Joins a stepper motor to the side of a pinion housing and encloses the coupling. Distances count from the housing's side face along the pinion axis.
- Housing: M4 threads on 25 mm (front to back) x 30 mm (upright), round a 26.01 mm bearing seat. The bearing's outer ring lies 3 mm inside and must be kept in with 0.2 mm of play.
- The housing ends 19 mm in front of the axis; nothing should stand out beyond it near the joint.
- Behind the joint a 12 mm guide shaft slides up and down. Its axis is 13 mm from the housing's side face and 26 mm behind the pinion axis. The body that carries the housing stands out 9 mm past that face, and its front is 19.5 mm behind the pinion axis.
- Pinion shaft: 10 mm, standing out 18 mm.
- Motor: NEMA 23, 60 mm square, 1.5 kg, 3.5 N m. Pilot 38.1 x 1.6 mm, M4 screws on a 47.14 mm square, shaft 8 x 20.6 mm.
- Claw coupling: 32 x 32 mm, hubs 10.5 mm long. Their M4 clamp screws lie 10.5 mm off the axis, on opposite sides, and must be reached from the front.
- 300 a year.

The length follows from the coupling. It begins 8 mm from the housing, so its hubs cover the pinion shaft and, at 29.5 mm, the tip of the motor's. That puts the motor face at 50 mm.

I mill it from one piece of 6061: a neck of 38 x 44 mm, flush with the housing's front, and a plate 60 mm square and 12 mm thick with the motor's threads and pilot seat. The neck's back, 19 mm behind the axis, clears the guide shaft by 1 mm and the body by 0.5 mm. One clamping from the motor's side gives the pilot seat, the 33 mm bore and the 20 mm hole in its floor a common axis. The spigot, which lines the motor up with the pinion shaft, is cut from the other side, with that hole clocked to 0.02 mm.

At the housing a 25.98 mm spigot, 2.8 mm high, centres the adapter and stops 0.2 mm from the bearing ring, so no separate retainer is needed. Two 3.6 mm holes in the front lie over the clamp screws.

Four M4 screws, their heads sunk 8 mm into the motor's side, run through to the housing. The wall between them and the bore is only 0.8 mm, and the head seats break into the bore. That is the price of a neck no deeper than the housing; at the front the neck's wall is 2.5 mm.

The model, in CadQuery:

```python
"""Z adapter. The origin is where the pinion axis meets the housing's side face; the motor lies toward -x, the front toward -y. The housing is called cover here."""

import cadquery as cq

SIDES = (1, -1)
CLEARANCE = {3: 3.4, 4: 4.5, 5: 5.5, 6: 6.6}  # ISO 273 medium
HEAD_SEAT = {3: 6, 4: 7.5, 5: 9.5, 6: 11}
LEAD_IN = 0.3
SLIP = 0.03  # play of pilots and spigots
BEARING_PLAY, BEARING_FLOAT = 0.01, 0.2  # outer rings slide in seats of H7, and each shaft has end play
BEARINGS = {6900: (22, 6, 13.8, 10), 6800: (19, 5, 12.9, 10), 6000: (26, 8, 15.1, 10)}  # outside, width, inner ring, bore

MOTOR_W = 60
MOTOR_R = 3
MOTOR_PILOT_D = 38.1
MOTOR_HOLES = 47.14
MOTOR_CORNERS = [(s * MOTOR_HOLES / 2, t * MOTOR_HOLES / 2) for s in SIDES for t in SIDES]
PILOT_DEPTH = 2

Z_COUPLING_HUB, Z_COUPLING_GAP, Z_COUPLING_OFFSET = 10.5, 11, 10.5  # hub length, gap for the spider, the clamp screw's offset
CORNERS = [(s, t) for t in SIDES for s in SIDES]
PINION_Y = -43
COVER_W = 50
COVER_HIGH = 62
HUMP_W = 44
HUMP_R = 10
Z_BEARING_X = 14
ADAPTER_NECK, ADAPTER_PLATE, KEY_HOLE_D = 38, 12, 3.6
ADAPTER_SCREWS, ADAPTER_SCREW_SUNK, ADAPTER_BORE, ADAPTER_FLOOR = (25, 30), 8, 33, 3  # the cover's motor face takes M4 on 25 x 30
ADAPTER_SPIGOT = COVER_W / 2 - Z_BEARING_X - BEARINGS[6000][1] - BEARING_FLOAT  # keeps the stub's bearing in, by its outer ring
ADAPTER_STUB_HOLE = 20
ADAPTER_LENGTH, ADAPTER_DEEP = ADAPTER_NECK + ADAPTER_PLATE, 2 * (COVER_HIGH + PINION_Y)
Z_COUPLING_AT = 8  # from the cover's side
ADAPTER_CORNERS = [(s * ADAPTER_SCREWS[0] / 2, t * ADAPTER_SCREWS[1] / 2) for s, t in CORNERS]
COVER_SEAT_D = BEARINGS[6000][0] + BEARING_PLAY
ADAPTER_KEY_HOLES = [(-Z_COUPLING_AT - Z_COUPLING_HUB / 2 - k * (Z_COUPLING_HUB + Z_COUPLING_GAP), s * Z_COUPLING_OFFSET) for k, s in enumerate(SIDES)]


def spigot(plane, d, height):
    """A pilot with its lead-in, standing on the plane."""
    return cq.Workplane(plane).circle(d / 2).extrude(height).faces(">X").edges().chamfer(LEAD_IN)


neck = cq.Workplane("YZ").rect(ADAPTER_DEEP, HUMP_W).extrude(-ADAPTER_NECK).edges("|X").fillet(HUMP_R)
plate = (
    cq.Workplane("YZ")
    .workplane(offset=-ADAPTER_NECK)
    .rect(MOTOR_W, MOTOR_W)
    .extrude(-ADAPTER_PLATE)
    .edges("|X")
    .fillet(MOTOR_R)
)
adapter = neck.union(plate).union(spigot("YZ", COVER_SEAT_D - SLIP, ADAPTER_SPIGOT))

motor_face = cq.Workplane(cq.Plane(origin=(-ADAPTER_LENGTH, 0, 0), xDir=(0, 1, 0), normal=(-1, 0, 0)))
front = cq.Workplane("XZ", origin=(0, -ADAPTER_DEEP / 2, 0))

# bores, and the motor's pilot with its lead-in
adapter = (
    adapter.copyWorkplane(motor_face)
    .hole(ADAPTER_STUB_HOLE)
    .copyWorkplane(motor_face)
    .hole(ADAPTER_BORE, ADAPTER_LENGTH - ADAPTER_FLOOR)
    .copyWorkplane(motor_face)
    .hole(MOTOR_PILOT_D + SLIP, PILOT_DEPTH)
    .faces("<X")
    .edges(cq.selectors.RadiusNthSelector(-1))
    .chamfer(LEAD_IN)
)

# motor threads, cover screws and key holes
adapter = (
    adapter.copyWorkplane(motor_face)
    .pushPoints(MOTOR_CORNERS)
    .hole(4, ADAPTER_PLATE)
    .copyWorkplane(motor_face)
    .pushPoints(ADAPTER_CORNERS)
    .cboreHole(CLEARANCE[4], HEAD_SEAT[4], ADAPTER_SCREW_SUNK, ADAPTER_LENGTH)
    .copyWorkplane(front)
    .pushPoints(ADAPTER_KEY_HOLES)
    .hole(KEY_HOLE_D, 9)
)

result = adapter
```
